Needed: 120 a year of the left-hand latch for a drone battery that slides in nose-side. A gloved fingertip pushes it toward the centre to free the battery, then pulls the battery forward by it.

Distances are outward (left, as seen by someone who faces the nose) from the battery's centre plane, and forward from its bulkhead's front face:
- Guide slot: 12.6 mm high, out to 65.3, from 0 to 14.3 forward.
- Finger opening: from 10 to 39 out, 30.6 high, in a raked face. The face is 21 forward at 24 below the slot's middle, and 66 forward at 34.5 above it. The opening lies in a recess 4 mm deep in that face.
- Opening through the 3 mm bulkhead: from 55.2 outward, 12.6 high.
- Aircraft wall: inner face at 70, 1.5 thick. Its window, 14 high, starts 25.7 behind the datum and is 16.3 long.
- Spring: 8 mm across, 26 long, centred on the centre plane, axis 4.3 forward, 8 to 15 N.
- Travel 4 mm. It must snap in by itself.
- Holding load 54 N.

Grip, slide and hook lie at different depths and one face is raked, so I print the latch in one piece from nylon powder.

A bar 12 mm high runs in the slot with 0.3 mm play. An arm 5.5 mm thick passes back through the bulkhead to a hook that reaches 72.5 mm out, 2.5 mm past the wall's inner face. The 4 mm of travel brings it 1.5 mm clear. The hook's back slopes at 27°, so pushing the battery home moves the latch aside.

The 54 N acts about 9 mm off the arm's middle. That bends it to 54 × 9 / 60 = 8 MPa, far below nylon's strength.

The grip has a pocket 11 mm deep for the fingertip, beside a 6 mm fin. Pushing the fin inward frees the hook, and a 3 mm lip on the fin takes the forward pull. Grooves roughen the pocket's floor. A seat 4 mm deep holds the spring's end.

The part in CadQuery (millimetres):

```python
"""Left latch. x = 0 is the battery's centre plane, with left toward -x, and z = 0 is the middle of the guide slot.
Forward is -y, and the bulkhead's front face lies at y = -208."""

import cadquery as cq

BATTERY_Y = (-205, 215)
HEAD_ROWS = [(-130, 71, -214), (-93, 73, -229), (-34.5, 62, -274)]  # z, half width, front
BULKHEAD_T = 3
LATCH_Z = -69
LATCH_H = 12
LATCH_X = (9, 65)
LATCH_FRONT = -222
LATCH_GRIP, LATCH_HOOK, LATCH_ARM = (14, 39, 30), (72.5, -182, -168), 5.5  # grip: from, to, height; hook: tip, catch face, end
GRIP_FIN, GRIP_LIP, GRIP_POCKET, GRIP_BACK = (6, 3), (3, 2.5), 11, -218  # fin: thick, proud; lip: wide, thick; depth of the finger's pocket
LATCH_SPRING = (8, 26, 34)
X = cq.Vector(1, 0, 0)


def block(xs, ys, zs):
    size = [abs(b - a) for a, b in (xs, ys, zs)]
    return cq.Workplane("XY").box(*size, centered=False).translate((min(xs), min(ys), min(zs)))


def both(v):
    return -v, v


FACET_LOW, FACET_HIGH = (cq.Vector(0, y, z) for z, w, y in HEAD_ROWS[1:])
FACET = cq.Plane((FACET_LOW + FACET_HIGH) * 0.5, X, X.cross(FACET_HIGH - FACET_LOW))  # the raked face that carries the grips
BULKHEAD_Y = BATTERY_Y[0] - BULKHEAD_T
SLIDE_PLAY = 0.3
SPRING_Y = BULKHEAD_Y - SLIDE_PLAY - LATCH_SPRING[0] / 2


def make_right_latch():
    """A fingertip goes into the pocket, pushes the fin inward, and pulls the battery by the fin's lip."""
    (x0, x1), (tip, catch, end), rear = LATCH_X, LATCH_HOOK, BULKHEAD_Y - SLIDE_PLAY
    (inner, outer, high), (fin, proud), (lip, thick) = LATCH_GRIP, GRIP_FIN, GRIP_LIP
    face = cq.Plane(FACET.origin - cq.Vector(0, 0, LATCH_Z), X, FACET.zDir)
    grip = (
        cq.Workplane(cq.Plane(face.origin, X, face.yDir * -1))
        .polyline([
            (inner, -50), (outer, -50), (outer, -GRIP_POCKET), (inner + fin, -GRIP_POCKET),
            (inner + fin, proud - thick), (inner + fin + lip, proud - thick), (inner + fin + lip, proud - 1),
            (inner + fin + lip - 1, proud), (inner + 1, proud), (inner, proud - 1),
        ])
        .close()
        .extrude(2 * high, both=True)
        .intersect(block((inner, outer), (HEAD_ROWS[2][2], GRIP_BACK), both(high / 2)))
    )
    ribs = (
        cq.Workplane(face)
        .workplane(offset=-GRIP_POCKET)
        .center(inner + fin + lip, 0)
        .rarray(1, 7, 1, 5)
        .box(outer, 2.5, 3, centered=(False, True, True))
    )
    hook = (  # the hook's ramp is under 30 degrees
        cq.Workplane("XY")
        .polyline([
            (x0, LATCH_FRONT), (x1, LATCH_FRONT), (x1, catch), (tip, catch), (tip, catch + 2),
            (x1 + 1.5, end), (x1 - LATCH_ARM, end), (x1 - LATCH_ARM, rear), (x0, rear),
        ])
        .close()
        .extrude(LATCH_H / 2, both=True)
    )
    spring_seat = block(
        (x0, LATCH_SPRING[1] / 2),
        (SPRING_Y - LATCH_SPRING[0] / 2 - 0.3, rear),
        both(LATCH_SPRING[0] / 2 + 0.3),
    )
    return grip.cut(ribs).union(hook).cut(spring_seat)


result = make_right_latch().mirror("YZ")
```
